Background: a crawler carries its battery and its computer in two dry cylindrical housings. This part is the barrel between the end caps.

- Outside pressure: 3 bar working, in sea water.
- Datum: front end face. The rear cap's flange seats at 343 mm.
- Both caps have a 173.9 mm spigot, 23 mm long, with O-rings between 10 and 20 mm from the flange. Behind the flange a step of 175.1 mm runs for 7.4 mm, with three radial M4 threads 5 mm in, equally spaced.
- Two split collars of 178 mm bore and 20 mm width grip the barrel at 95 and 321 mm. The barrel is pushed through them endways.
- Caps come off often, and their O-rings must survive it.
- Yearly need: 20.

Collars and spigots fix 178 mm outside and 174 mm inside, so the question is whether a 2 mm wall holds. Between the spigots 297 mm are unsupported. The short-cylinder buckling formula gives about 15 bar for aluminium, five times the working pressure. Hoop stress at 3 bar is 0.3 × 178 / 4 = 13 MPa.

I start from drawn 6061-T6 tube, saw it, face it, and bore it from both ends, because the O-rings need a true, smooth seat. Hard anodising follows.

Each mouth is opened to 175.2 mm for 7.6 mm, with a short cone down to the bore. The three 4.5 mm screw holes end 7.25 mm from the face, so they all lie in the wider part. The O-rings pass them without touching an edge, and the cone then squeezes them gently.

A 0.5 mm chamfer outside each end leads the tube into the collars.

The part in CadQuery (millimetres):

```python
"""Housing tube."""

import cadquery as cq

CLEAR = {4: 4.5}
EDGE = 0.5  # edge break
MOUTH_EDGE = 0.3

# a bore is wider where screw holes pierce it, so that the O-rings pass them untouched
RELIEF_WIDER = 1.2
RELIEF_CONE = 1.7
RELIEF_HOUSING = 7.6

# d and seat leave a wall of 2
HOUSING_D = 178
HOUSING_SEAT = 174
HOUSING_LENGTH = 343
HOUSING_SCREW_AT = 5

CAP_SCREWS = 3

outer = HOUSING_D / 2
bore = HOUSING_SEAT / 2
wide = (HOUSING_SEAT + RELIEF_WIDER) / 2

# Half a section of one end, from the sealing bore outward.
# The outer chamfers lead it into the split collars.
end = [
    (bore, RELIEF_HOUSING + RELIEF_CONE),
    (wide, RELIEF_HOUSING),
    (wide, MOUTH_EDGE),
    (wide + MOUTH_EDGE, 0),
    (outer - EDGE, 0),
    (outer, EDGE),
]
far_end = [(r, HOUSING_LENGTH - z) for r, z in reversed(end)]

tube = (
    cq.Workplane("XZ")
    .polyline(end + far_end)
    .close()
    .revolve(360, (0, 0, 0), (0, 1, 0))
)

screw_holes = (
    cq.Workplane("XZ")
    .pushPoints([(0, HOUSING_SCREW_AT), (0, HOUSING_LENGTH - HOUSING_SCREW_AT)])
    .circle(CLEAR[4] / 2)
    .extrude(HOUSING_D)
)
for k in range(CAP_SCREWS):
    tube = tube.cut(screw_holes.rotate((0, 0, 0), (0, 0, 1), 360 * k / CAP_SCREWS))

result = tube
```
